The tenant reads a boiler's status digit and burner lamp through this window. 100,000 a year.

Datum: front face of the control box, at the window's centre.
- Box: an opening of 36 × 24.5 mm for the view. To its left and right are slots 2.6 mm wide and 11 mm high, whose outer edges are 46.3 mm apart. Behind each outer edge a rib ends 8.2 mm behind the face and can hold a catch.
- Circuit board: 16 mm behind the face.
- Outer fascia: its surface is 14 mm in front of the box, with an opening of 47 × 31.5 mm and 2.5 mm corners. It is taken off forwards for service while the window stays on the box.
- Wiped with kitchen cleaners and pressed by fingers. It should not come out from the front.

It must be clear, tough and springy enough to snap in, which points to polycarbonate, injection moulded.

The window is a shallow cap that stands on the box. At 14 mm high its face is flush with the fascia, so no ledge gathers grease. It measures 46 × 30.5 mm, which leaves 0.5 mm all round for the fascia to pass. The face is 1.8 mm thick and the walls are 1.3.

Two arms, 10 mm wide, go through the slots. Their barbs catch 8.3 mm behind the face, 0.1 mm past the ribs. The catching side is square, because nobody should prise the window out.

On the way in each arm bends by 0.65 mm. The bent arm tilts, so it rubs on the barb's catching edge, 8.3 mm from the root. With 1.3 mm of thickness over 8.3 mm the strain is 1.5 × 1.3 × 0.65/8.3² = 1.8%, which polycarbonate takes once. Kitchen cleaners could craze it; that is to be tested. The arms end 12 mm behind the face, 4 mm short of the board.

The part in FreeCAD (millimetres):

```python
"""Lens."""

import math

import FreeCAD as App
import Part
from FreeCAD import Vector

LENS = (46, 30.5)
BARB_Z = -8.3


def prism(points, direction):
    """The closed outline through the points, extruded along direction."""
    return Part.Face(Part.makePolygon(points + points[:1])).extrude(direction)


def pad(w, l, r, height, draft):
    """A w x l block with corners of radius r, which narrows by its draft."""
    inset = height * math.tan(math.radians(draft))
    x, y = w / 2, l / 2
    cx, cy = x - r, y - r
    along_y = prism(
        [
            Vector(-x, -cy, 0),
            Vector(x, -cy, 0),
            Vector(x - inset, -cy, height),
            Vector(-x + inset, -cy, height),
        ],
        Vector(0, 2 * cy, 0),
    )
    along_x = prism(
        [
            Vector(-cx, -y, 0),
            Vector(-cx, y, 0),
            Vector(-cx, y - inset, height),
            Vector(-cx, -y + inset, height),
        ],
        Vector(2 * cx, 0, 0),
    )
    # a quarter cone rounds each corner
    corners = []
    for px, py, angle in [(cx, cy, 0), (-cx, cy, 90), (-cx, -cy, 180), (cx, -cy, 270)]:
        centre = Vector(px, py, 0)
        cone = Part.makeCone(r, r - inset, height, centre, Vector(0, 0, 1), 90)
        corners.append(cone.rotated(centre, Vector(0, 0, 1), angle))
    return along_y.multiFuse([along_x] + corners).removeSplitter()


COVER_WALL = 1.3
height = 14
corner = 2
slope = 0

w, h = LENS
body = pad(w, h, corner, height, draft=0.6)
top_edges = [e for e in body.Edges if all(abs(v.Z - height) < 1e-5 for v in e.Vertexes)]
body = body.makeChamfer(0.6, top_edges)
body = body.cut(
    pad(w - 2 * COVER_WALL, h - 2 * COVER_WALL, corner - COVER_WALL, height - 1.8, draft=0.6)
)

x, z = w / 2, BARB_Z
barb = prism(
    [
        Vector(x - COVER_WALL, -5, 0),
        Vector(x, -5, 0),
        Vector(x + 0.07, -5, z),
        Vector(x + 0.8, -5, z - slope),
        Vector(x + 0.8, -5, z - 1.1),
        Vector(x - 0.3, -5, z - 3.7),
        Vector(x - COVER_WALL + 0.15, -5, z - 3.7),
    ],
    Vector(0, 10, 0),
)

result = body.multiFuse([barb, barb.mirror(Vector(0, 0, 0), Vector(1, 0, 0))]).removeSplitter()
Part.show(result)
```
